Closes one end of a linear axis's slide and takes the end-stop blow. Datum: slide's end face x = 0, underside z = 0, centre y = 0 (mm).

- Slide end: 95 wide, 34 high, its shoulders sloping from z = 33 at y = ±34 to z = 30 at the sides, with a mouth 74 wide up to z = 12.5, widened to 80 from z = 3 to 7, and walls beside it. A slot 78.5 wide lies above, up to z = 17.5. M5 threads at y = ±20, z = 25.5.
- A steel strip slopes down through the mouth, at z = 0.3 where x = -10.
- A sprung shoe moves up and down inside: x = 0.2 to 8, 72 wide, lugs 86 wide from z = 2.2 to 3.8. It must not drop out below. Its two springs push up at y = ±22, z = 5.
- A snap-on front clip, 67 wide, 1.5 thick, covers the middle out to x = 12.5. Its barbs catch at x = 4.8, z = 21.5 to 27.
- Two buffers strike the clip at y = ±26, z = 6, with 650 N each.
- The beam's top passes at z = -0.7.
- 2,000 a year.

The blow lands in front of the slide's open mouth, so the cover must bridge 74 to 80 mm. A shelf from z = 5 to 8.4 lies right behind both buffers. With a tongue that reaches 10 into the mouth it is a beam 20.5 deep, front wall included, resting on the side walls. If it bears 40 mm from the centre, the moment is 650 × 14 = 9,100 N mm. On a section 3.2 × 20.5 that is about 41 MPa, which calls for glass-filled nylon, PA6-GF30.

The same shelf is the seat for the shoe's springs, and the tongue, 73.4 wide, centres the cover. It stays well above the strip. Below the shelf is the shoe's room, with a ledge at z = 1.5 that traps its lugs. Ribs above tie the shelf to a roof.

Two ears fill the slide's outline beside the clip, with notches for its barbs. The screws sit in a 2 mm plate behind the clip. All hollows open towards the slide, so the injection mould needs no slides.

The model, in build123d:

```python
"""End cover."""

import math
from build123d import *

LOAD_Z = 111.5  # load face above the base
COVER_L = 12.5  # end cover with its clip
STRIP_W = 72
BUFFER_Y = 26
UNDER_Z = 77.5
SLIDE_W, SLIDE_H = 95, LOAD_Z - UNDER_Z
FACE_STEP = 1
SLIDE_SIDE = 30
DIVE_W = 74
COVER_SCREW_Y = 20
COVER_SCREW_Z = 25.5
GLIDE_PLAY = 0.3
SHOE_X = (0.2, 8)
SHOE_W = STRIP_W
SHOE_R = 0.6  # of its upright corners, and of the rooms in the end cover
LUG_FLOOR = 1.5
DRAFT = 1
COVER_WALL, COVER_R, COVER_ROOF = 2, 4, 16
SHELF_Z, TONGUE_L, TONGUE_W = (5, 8.4), 10, DIVE_W - 0.6
RIB_Y, RIB_T = (13, BUFFER_Y, DIVE_W / 2 + 1), 2  # tie the shelf to the roof
CLIP_W, CLIP_WALL, CLIP_PLAY, CLIP_Z = 67, 1.5, 0.2, (-1.5, 33.7)
CLIP_R, CLIP_APEX, CLIP_EDGE = 100, 15, 4.5  # radius and crown of its front, radius of its top edge
ARM_Z = (21.5, 27)
BARB_X = 4.8
BASE = (Align.CENTER, Align.CENTER, Align.MIN)
SIDES = (-1, 1)


def symmetric(half):
    """An outline from its half on the +x side."""
    return half + [(-x, y) for x, y in reversed(half)]


def facing(at, outward):
    """A place on a face, its z along the face's normal."""
    return Plane(origin=at, z_dir=outward).location


def slope(length, angle=DRAFT):
    return length * math.tan(math.radians(angle))


def crowned(inset, bottom):
    """The clip's side view, moved in by inset and filled back to x = 0: a falling top, a rounded edge and a crowned front."""
    top = CLIP_Z[1] - inset

    def front(z):
        return COVER_L - CLIP_R + math.sqrt((CLIP_R - inset) ** 2 - (z - CLIP_APEX) ** 2), z

    foot, edge = front(bottom + slope(COVER_L)), front(top - slope(COVER_L, 2 * DRAFT))
    with BuildSketch() as view:
        with BuildLine():
            Polyline(edge, (0, top), (0, bottom), foot)
            ThreePointArc(foot, front(CLIP_APEX), edge)
        make_face()
        fillet(view.vertices().sort_by(Axis.Y)[-2], CLIP_EDGE - inset)
    return view.sketch


def ear_body(inset):
    """The cover's ear on the +y side, or with inset its hollow."""
    inner, outer = CLIP_W / 2 + CLIP_PLAY + inset, SLIDE_W / 2 - CLIP_PLAY - inset
    with BuildPart() as ear:
        with BuildSketch(Plane.YZ):
            Polygon((inner, inset), (outer, inset), (outer, SLIDE_SIDE - inset), (inner, SLIDE_H - FACE_STEP - inset), align=None)
        extrude(amount=COVER_L - 0.8 - inset, taper=DRAFT)
        front = ear.faces().sort_by(Axis.X)[-1].edges()
        fillet([front.sort_by(Axis.Y)[-1], front.sort_by(Axis.Z)[-1]], COVER_R - inset)
    return ear.part


def cover_body():
    """The end cover before it is hollowed: two ears, the shoe's housing between them, and the plate for the screws."""
    between = CLIP_W / 2 + 1
    with BuildPart() as body:
        with BuildSketch(Plane.XZ):
            add(crowned(CLIP_WALL, 0.1))
            Polygon((COVER_WALL, CLIP_Z[1]), (COVER_WALL, COVER_ROOF + COVER_WALL), (COVER_L, COVER_ROOF + COVER_WALL - slope(COVER_L)), (COVER_L, CLIP_Z[1]), align=None, mode=Mode.SUBTRACT)
        extrude(amount=between, both=True)
        add([ear_body(0), mirror(ear_body(0), Plane.XZ, mode=Mode.PRIVATE)])
    return body.part


depth, inner, mouth = SHOE_X[1] + 0.2, CLIP_W / 2 + CLIP_PLAY, SHOE_W / 2 + GLIDE_PLAY
reach = SLIDE_W / 2 - CLIP_PLAY - COVER_WALL - 1
with BuildPart() as hollows:
    add(ear_body(COVER_WALL))
    split(bisect_by=Plane(origin=(0, 0, COVER_ROOF + COVER_WALL), z_dir=(-slope(1), 0, 1)))
    with Locations((0, inner - 0.01, sum(ARM_Z) / 2)):  # the notch that the clip's barb snaps into
        Box(BARB_X + 0.1, COVER_WALL + 1, ARM_Z[1] - ARM_Z[0] + 0.4, align=(Align.MIN, Align.MIN, Align.CENTER))
    mirror(about=Plane.XZ)
    with BuildSketch(Plane.YZ) as rooms:  # the shoe's room, open below, and cells above the shelf
        Polygon(*symmetric([(mouth, -1), (mouth, LUG_FLOOR), (reach, LUG_FLOOR), (reach, SHELF_Z[0] + slope(depth, DRAFT / 4))]), align=None)
        with Locations((0, SHELF_Z[1])):
            Rectangle(2 * reach, COVER_ROOF - SHELF_Z[1], align=(Align.CENTER, Align.MIN))
            with Locations(*[(side * y, 0) for side in SIDES for y in RIB_Y]):
                Rectangle(RIB_T, COVER_ROOF, align=(Align.CENTER, Align.MIN), mode=Mode.SUBTRACT)
        fillet([v for v in rooms.vertices() if v.Y > COVER_WALL + 1], 0.8)
    for outline in rooms.faces():
        room = extrude(Plane.YZ * outline, amount=depth, dir=(1, 0, 0), taper=DRAFT / 2, mode=Mode.PRIVATE)
        add(room.fillet(SHOE_R, room.faces().sort_by(Axis.X)[-1].edges()))
with BuildPart() as cover:
    add(cover_body())
    add(hollows.part, mode=Mode.SUBTRACT)
    with BuildSketch(Plane.YZ):
        with Locations((0, sum(SHELF_Z) / 2)):
            Rectangle(TONGUE_W, SHELF_Z[1] - SHELF_Z[0] - 0.2)
    extrude(amount=-TONGUE_L, taper=DRAFT / 2)
    chamfer([e for e in cover.edges().group_by(Axis.X)[0] if e.length < TONGUE_L], 2)
    with Locations(*[facing((0, side * COVER_SCREW_Y, COVER_SCREW_Z), (1, 0, 0)) for side in SIDES]):
        Cylinder(2.75, COVER_WALL, align=BASE, mode=Mode.SUBTRACT)

result = cover.part
```
